Design the chest shield of a toppling, dancing tabletop humanoid, which covers the trunk's front and shows the maker's pulse-line emblem, at least 60 mm wide and impossible to rub off. With the datum midway between the hip shafts (x sideways, y back, z up, in mm), it sits on three posts that end at y -32.5 with M2 threads, at x ±37.5, z 88 and x 0, z 27; a lead runs behind it at y -28, the deck's top is at z 96.5, and the shoulders turn beyond x ±67. A driver must still reach the hip drives' screws at x ±27 and ±41, z 21, and at x ±34, z 28, with the shield on; 500 a year.

An emblem that cannot rub off is best a hole, so the pulse line is a slit of 1.2 mm, 68 long over all, cut through the plate. A laser cuts a slit narrower than the sheet is thick, and does it in the same pass as the outline and the three 2.4 screw holes. The sheet is 1.5 mm 5052-H32, powder coated.

The flat front is 102 wide. Two wings fold back at 45 degrees by 11 mm; they stiffen the plate along its height and turn its side edges away from a fall. Their tips at x ±62 stay 5 clear of the shoulders.

Below z 36.5 the outline tapers to a blunt tip 8 wide at z 19. At z 28 it is 27 to either side, and at z 21 only 9, so all hip screws stay in the open while the lowest post is still covered. The top edge follows the deck and has a shallow V notch.

CAD program (build123d, mm):

```python
"""Chest plate."""

from build123d import *

T = 1.5
CORNER = 1.5
M2_HOLE = 2.4
FACE = 19  # from the hip drives' middle plane, y 0, to their front face
FRAME = FACE + T
DECK_Z = 96.5
CHEST_POST = 12
CHEST_Y = FRAME + CHEST_POST + T
CHEST_HALF, WING = 51, 11
CHEST_LOW, CHEST_TIP, CHEST_TIP_HALF = 36.5, 19, 4
NOTCH_HALF, NOTCH_DEPTH = 23, 8.5
CHEST_SCREWS = [(-37.5, 88), (37.5, 88), (0, 27)]
PULSE_Z, PULSE_W = 66, 1.2
PULSE = [(-33.5, 0), (-10.5, 0), (-6, 8), (4.5, -9), (9.5, 0), (33.5, 0)]
UP = (0, 0, 1)


def bent_section(plane, outside, t=T, inner=None):
    """Section of a bent sheet, from the corners of its outer face, which turn left."""
    outer = (inner or t) + t
    points = [Vector(*p) for p in outside]
    normals = [(b - a).normalized().rotate(Axis.Z, 90) for a, b in zip(points, points[1:])]
    with BuildSketch(plane) as section:
        with BuildLine():
            for radius in (outer, outer - t):
                here = points[0] + normals[0] * (outer - radius)
                for corner, m, n in zip(points[1:], normals, normals[1:]):
                    centre = corner + (m + n) * (outer / (1 + m.dot(n)))
                    Line(here, centre - m * radius)
                    here = ThreePointArc(*(centre - v * radius for v in (m, (m + n).normalized(), n))) @ 1
                Line(here, points[-1] + normals[-1] * (outer - radius))
            for end in (0, -1):
                Line(points[end], points[end] + normals[end] * t)
        make_face()
    return section.sketch


def mirrored(half):
    """A whole outline from its right half, listed from below."""
    return [*half, *((-x, y) for x, y in reversed(half))]


def corners(part, where, t=T):
    """The edges across the sheet's thickness whose middle passes the test."""
    return [e for e in part.edges().filter_by(GeomType.LINE) if abs(e.length - t) < 0.01 and where(e.center())]


tip, flat = CHEST_HALF + WING, CHEST_HALF - 2 * T
with BuildPart() as chest:
    extrude(bent_section(Plane.XY.offset(CHEST_LOW), [(-tip, WING - CHEST_Y), (-CHEST_HALF, -CHEST_Y), (CHEST_HALF, -CHEST_Y), (tip, WING - CHEST_Y)]), amount=DECK_Z - CHEST_LOW, dir=UP)
    fillet(corners(chest.part, lambda p: abs(p.X) > tip - T), 2 * CORNER)
    with BuildSketch(Plane.XZ.offset(CHEST_Y)):
        Polygon(*mirrored([(CHEST_TIP_HALF, CHEST_TIP), (flat, CHEST_LOW)]), align=None)
    extrude(amount=-T)
    with BuildSketch(Plane.XZ.offset(CHEST_Y)):
        Polygon((0, DECK_Z - NOTCH_DEPTH), (NOTCH_HALF, DECK_Z), (-NOTCH_HALF, DECK_Z), align=None)
        with Locations(*CHEST_SCREWS):
            Circle(M2_HOLE / 2)
        for a, b in zip(PULSE, PULSE[1:]):  # the pulse line is a slit
            with Locations((0, PULSE_Z)):
                SlotCenterPoint((Vector(a) + Vector(b)) / 2, b, PULSE_W)
    extrude(amount=-T, mode=Mode.SUBTRACT)

result = chest.part
```
